Four of these radial bars carry the louver in a cryopump's inlet and lead its heat to the surrounding shield. 1,600 are needed a year.

- Radii are from the pump's axis; heights from a plane 9 mm in from the inlet flange's face, positive away from the inlet.
- Six rings, fitted from below: the upper face of each is a 45° cone that starts at height 0 and radius 12, 25, 38, 51, 64 or 77 mm, and rises outward to 14.5 mm.
- Centre button: a 45° cone from radius 4 mm at height 5 mm to radius 13 mm.
- Shield lug: its M3 thread is 84.5 mm out along the bar and 9 mm to one side. With 0.2 mm indium under it, the joint face is at 26 mm. The screw goes in from below, through an 11.5 mm hole in the outer ring.
- Room: shield wall at radius 93.8 mm; screw heads of the 15 K panels at height 30 mm, which nothing may touch.
- Heat: 12.7 W on the louver, 3.2 W a bar.
- High vacuum, warming to 70 °C.

Each bar is a comb that spaces the rings and carries their heat, so it is copper: laser-cut from 1.5 mm sheet, folded once and nickel-plated.

- **Teeth:** seven 45° edges match the button and six rings. The gaps open downward, so every ring goes on from below and lies along its edge for soldering. The teeth stop at height 4 mm, clear of the rings' lower bends.
- **Depth:** the top edge is at 22 mm, which leaves 7 mm of metal above the notches and 8 mm to the cold screw heads.
- **Foot:** a 9 mm wide tab folds sideways, so the screw stands beside the bar. All 3.2 W passes its 13.5 mm² section. Over about 12 mm that costs 6 K at 500 W/m K; stainless would need over 200 K.
- **Hole:** 4 mm for an M3 screw, so four feet can line up with four lugs. Its edge is 4.75 mm from the bend, which keeps it round.
- **End:** at radius 92 mm, 1.8 mm short of the shield.

The model, in CadQuery:

```python
"""Louver bar."""

import cadquery as cq

RINGS = 6
RING_R = 12
RING_PITCH = 13
BAR_T, BAR_START, BAR_TOP, TOOTH_Z = 1.5, 6, 22, 2
FOOT_W, FOOT_L, FOOT_Z, FOOT_HOLE, FOOT_HOLE_D = 9, 13.5, 26, (84.5, 9), 4
FOOT_END = FOOT_HOLE[0] + FOOT_W / 2


def bar_outline(tab_top):
    """A saw-tooth edge with one 45 degree flank for the button and one for each ring, and a tab for the foot."""
    tips = [RING_R + TOOTH_Z + k * RING_PITCH for k in range(RINGS + 1)]
    root = TOOTH_Z + RING_PITCH
    teeth = [point for x in tips for point in ((x, root), (x + 1, root), (x + 1, TOOTH_Z + 2), (x + 2, TOOTH_Z + 2))][:-3]
    return [(BAR_START, root - tips[0] + BAR_START), *teeth, (tips[-1], BAR_TOP), (FOOT_END, BAR_TOP), (FOOT_END, tab_top),
            (FOOT_END - FOOT_W, tab_top), (FOOT_END - FOOT_W, BAR_TOP), (BAR_START, BAR_TOP)]


bar = cq.Workplane("XZ").polyline(bar_outline(FOOT_Z - 2 * BAR_T)).close().extrude(BAR_T / 2, both=True)

foot = (
    cq.Workplane("YZ", origin=(FOOT_END, 0, 0))
    .moveTo(-BAR_T / 2, BAR_TOP)
    .lineTo(-BAR_T / 2, FOOT_Z - 2 * BAR_T)
    .tangentArcPoint((2 * BAR_T, 2 * BAR_T))
    .lineTo(FOOT_L, FOOT_Z)
    .lineTo(FOOT_L, FOOT_Z - BAR_T)
    .lineTo(1.5 * BAR_T, FOOT_Z - BAR_T)
    .tangentArcPoint((-BAR_T, -BAR_T))
    .lineTo(BAR_T / 2, BAR_TOP)
    .close()
    .extrude(-FOOT_W)
    .faces(">Z")
    .workplane(origin=(*FOOT_HOLE, FOOT_Z))
    .hole(FOOT_HOLE_D, BAR_T)
)

result = bar.union(foot)
```
